The bucket's adapter has two side plates of 1.9 mm sheet steel, crossed by 5 mm pins (4.96 mm actual). The plates alone are too thin to carry a pin, so each pin position needs a boss on the plate's outside.

Take the plate's outer face as datum. A flat locking flag lies 1.9 mm above it, resting on your boss and on a screw post 8.7 mm from the pin's axis; the post is 4 mm across flats. The plate's eye has a radius of 7.3 mm round the pin that the yoke swings on; at the next pin the plate's edge comes within 6.1 mm of the axis. On the inside a yoke turns 0.3 mm from the plate, so nothing may stand proud there. You may choose the hole in the plate.

The worst load is 760 N across the pin, by estimate, when the loaded bucket rests on its swing stop. Outdoor use, wet sand. 1,800 a year.

The boss has to lengthen the pin's bore, find its own place on the plate and stay flush inside. I turn it from mild steel bar, which brazes readily to the sheet.

A 7 mm spigot, 1.9 mm long, fills the plate's thickness and centres the boss. The plate's hole is 7.1 mm, which leaves the braze 0.05 mm a side. The 11 mm head stands 1.9 mm high, level with the flag. Its 5.5 mm radius stays inside the plate's edge, which leaves a ledge for the braze fillet, 1.8 mm wide at the 7.3 mm eye and 0.6 mm at the narrowest, by the next pin, and it clears the corners of the screw post by 0.9 mm.

The 5 mm bore is 3.8 mm long, twice the plate. Less the 0.3 mm lead-ins at both ends, 3.2 mm bears: 760 N / (5 x 3.2) = 48 MPa, which mild steel takes. The bore is reamed in line through both plates after brazing, so that heat can't leave the two sides out of line. I turn it to 4.8 mm first, which leaves the reamer 0.1 mm a side; the program shows it finished.

CAD program (FreeCAD, mm):

```python
"""Pin boss."""

import FreeCAD as App
import Part
from FreeCAD import Vector

T19 = 1.9
LEAD = 0.3  # lead-in chamfers
HITCH_D = 5
PIN_BOSS_D = 11
PIN_SPIGOT_D = 7


def half_section(*points):
    """The sketch of a turned piece, from (diameter, z) corners."""
    corners = [Vector(d / 2, 0, z) for d, z in points]
    return Part.Face(Part.makePolygon(corners + corners[:1]))


def bore_lead(d, low, high):
    """The corners of a through bore with a lead-in at both ends, from the top down."""
    return [(d + 2 * LEAD, high), (d, high - LEAD), (d, low + LEAD), (d + 2 * LEAD, low)]


def spigot(d):
    """The corners of a boss's spigot, which reaches through its plate."""
    return [(d - 2 * LEAD, -T19), (d, LEAD - T19), (d, 0)]


section = half_section(
    *spigot(PIN_SPIGOT_D),
    (PIN_BOSS_D, 0),
    (PIN_BOSS_D, T19 - LEAD),
    (PIN_BOSS_D - 2 * LEAD, T19),
    *bore_lead(HITCH_D, -T19, T19),
)
boss = section.revolve(Vector(0, 0, 0), Vector(0, 0, 1), 360)

result = boss
Part.show(result)
```
